- Job: sit between a sliding stop block and the end wall of its track, and catch a robot's column when it overruns its swing.
- Datum: the block's end face. The track's end wall is 75.5 mm away.
- The block has an M8 thread on the sleeve's axis. After 10.5 mm it opens into the hole of an M10 screw that holds the block down. The sleeve's axis lies 15 mm above the track's floor; the track is 36 mm wide, and its end wall is 26 mm high.
- Normal worst case: the drive pushes with 25 kN. Nothing may yield.
- Crash: take up 2.4 kJ within 47 mm of travel. The part may be scrapped afterwards.
- A dealer replaces it with hand tools.
- Dry indoor hall. 600 a year.

The part must be stiff at 25 kN and give way steadily above that, so it is a thin tube that folds along its length. It is mild steel, which folds without cracking, and is turned and drilled from bar.

At Ø25 with a 2.5 mm wall the section is π × 22.5 × 2.5 = 177 mm². The drive's push then makes 142 MPa. The sleeve's top stands 1.5 mm above the end wall, so its chamfered end bears there on 132 mm²: about 190 MPa, against a yield of 225 for S235 bar of this thickness. In a crash I estimate about 70 kN, block friction included. Over 46 mm that is 3.2 kJ, which covers the 2.4 kJ; the folding force is still to be tested. Squeezed from 71 mm to 25, the wall swells outward by about 2.3 mm even if it packs solid, and real folds by more. The track's floor is 2.5 mm away, so they will rub on it: the test needs a copy of the track.

The length is 75 mm, which leaves 0.5 mm to slip it in. The bore stops 4 mm short of one end. That floor has a Ø9 hole, and an M8 × 12 screw goes down the Ø20 bore to hold the sleeve on the block. It reaches 8 mm into the thread; a 16 mm screw would strike the block's M10 screw.

CAD program (build123d, mm):

```python
"""Crush sleeve."""

import math
from dataclasses import dataclass, field
from build123d import *

STOCK = 3
LEAD_IN = 0.5
RAMP, RAMP_ANGLE = 2.5, 30  # the long lead-in, where an O-ring enters a seat or a shaft goes in blind
RAMP_RISE = RAMP * math.tan(math.radians(RAMP_ANGLE))
PITCH = {3: 0.5, 4: 0.7, 5: 0.8, 6: 1, 8: 1.25, 10: 1.5, 12: 1.75, 16: 2}
TAP_DRILL = {3: 2.5, 4: 3.3, 5: 4.2, 6: 5, 8: 6.8, 10: 8.5, 12: 10.2, 16: 14}
CLEAR = {3: 3.4, 4: 4.5, 5: 5.5, 6: 6.6, 8: 9, 10: 11, 12: 13.5, 16: 17.5}
DRILL_POINT = 140
SUNK_HEAD = 11.2  # ISO 10642 M5
FLIP = Rot(180, 0, 0)


def spun(outline):
    """A solid of revolution about Z from (radius, z) corners."""
    return Solid.revolve(Face(Wire.make_polygon([(r, 0, z) for r, z in outline])), 360, Axis.Z)


@dataclass(frozen=True)
class Holes:
    """Like holes that start at height z of a frame, on the face that looks up (side 1) or down (side -1).
    kind: drill, tap, ream, sink (countersunk), flat (spot face or counterbore), room (milled clear), seat (H7, with a lead-in)."""
    name: str
    kind: str
    d: float
    spots: list
    z: float
    depth: float
    side: int = 1
    through: bool = False
    fine: float = 0
    frame: Location = field(default_factory=Location)
    onward: float = 0  # the drill goes on so far, to meet another hole
    ramp: bool = False  # a seat with the long lead-in

    @property
    def pitch(self):
        return self.fine or PITCH[self.d]

    @property
    def pilot(self):
        return self.d - self.fine if self.fine else TAP_DRILL[self.d]

    @property
    def drilled(self):
        return self.depth + self.onward + (3 * self.pitch if self.kind == "tap" else 3 if self.kind == "ream" else 0)

    def places(self, lift=0):
        return [self.frame * Pos(x, y, self.z + self.side * lift) * (Location() if self.side > 0 else FLIP) for x, y in self.spots]

    def cutters(self):
        r, low, over = self.d / 2, -self.depth, STOCK + 1 if self.kind in ("flat", "room") else LEAD_IN
        if self.kind == "seat":
            wide, deep = (RAMP_RISE, RAMP) if self.ramp else (LEAD_IN, LEAD_IN)
            wall = [(r + wide, over), (r + wide, 0), (r, -deep)]
        elif self.kind == "sink":
            wall = [(SUNK_HEAD / 2, over), (SUNK_HEAD / 2, 0), (r, r - SUNK_HEAD / 2)]
        else:
            wall = [(r, over)]
        if self.through:
            floor = [(r, low - LEAD_IN), (0, low - LEAD_IN)]
        elif self.kind in ("drill", "tap", "ream"):
            core = {"drill": self.d, "ream": self.d - 0.2}.get(self.kind) or self.pilot
            point = [(core / 2, -self.drilled), (0, -self.drilled - core / 2 / math.tan(math.radians(DRILL_POINT / 2)))]
            floor = point if self.kind == "drill" else [(r, low), (core / 2, low), *point]
        else:
            floor = [(r, low), (0, low)]
        cutter = spun([(0, over), *wall, *floor])
        return [place * cutter for place in self.places()]

    def threads(self):
        ends = zip(self.places(), self.places(-self.depth))
        return [{"male": False, "d": self.d, "pitch": self.pitch, "from": list(a.position), "to": list(b.position)} for a, b in ends]


def machine(*groups):
    """Cuts the holes and slots into the part that is being built."""
    for holes in groups:
        add(holes.cutters(), mode=Mode.SUBTRACT)


@dataclass(frozen=True)
class Turned:
    """A turned section along Z from start: outside and bore as (diameter, up to z) steps; every outer corner has a lead-in."""
    start: float
    outside: list
    bore: list = ()
    edge: float = LEAD_IN
    ramp: float = 0  # the diameter that starts with the long lead-in

    def flank(self, steps, way):
        corners, low = [], self.start
        for k, (d, high) in enumerate(steps):
            r, cut = d / 2, self.edge
            first = k == 0 or way * (d - steps[k - 1][0]) > 2 * cut
            last = k == len(steps) - 1 or way * (d - steps[k + 1][0]) > 2 * cut
            wide, long = (RAMP_RISE, RAMP) if d == self.ramp else (cut, cut)
            corners += [(r - way * wide, low), (r, low + long)] if d and first else [(r, low)]
            corners += [(r, high - cut), (r - way * cut, high)] if d and last else [(r, high)]
            low = high
        return corners

    @property
    def end(self):
        return self.outside[-1][1]

    def outline(self):
        inside = self.flank(self.bore or [(0, self.end)], -1)
        return self.flank(self.outside, 1) + inside[::-1]


def turn(section):
    """Revolves the section into the part that is being built."""
    with BuildSketch(Plane.XZ) as half:
        Polygon(*section.outline(), align=None)
    revolve(half.sketch, axis=Axis.Z)


CENTRE = [(0, 0)]
CRUSH = (25, 75)
CRUSH_WALL = 2.5
CRUSH_FLOOR = 4
CRUSH_SLEEVE = Turned(0, [CRUSH])
CRUSH_HOLES = [Holes("bore", "flat", CRUSH[0] - 2 * CRUSH_WALL, CENTRE, CRUSH[1], CRUSH[1] - CRUSH_FLOOR), Holes("screw hole", "drill", CLEAR[8], CENTRE, CRUSH_FLOOR, CRUSH_FLOOR, 1, True)]


def turned_piece(section, *holes):
    with BuildPart() as piece:
        turn(section)
        machine(*holes)
    return piece.part


result = turned_piece(CRUSH_SLEEVE, *CRUSH_HOLES)
```
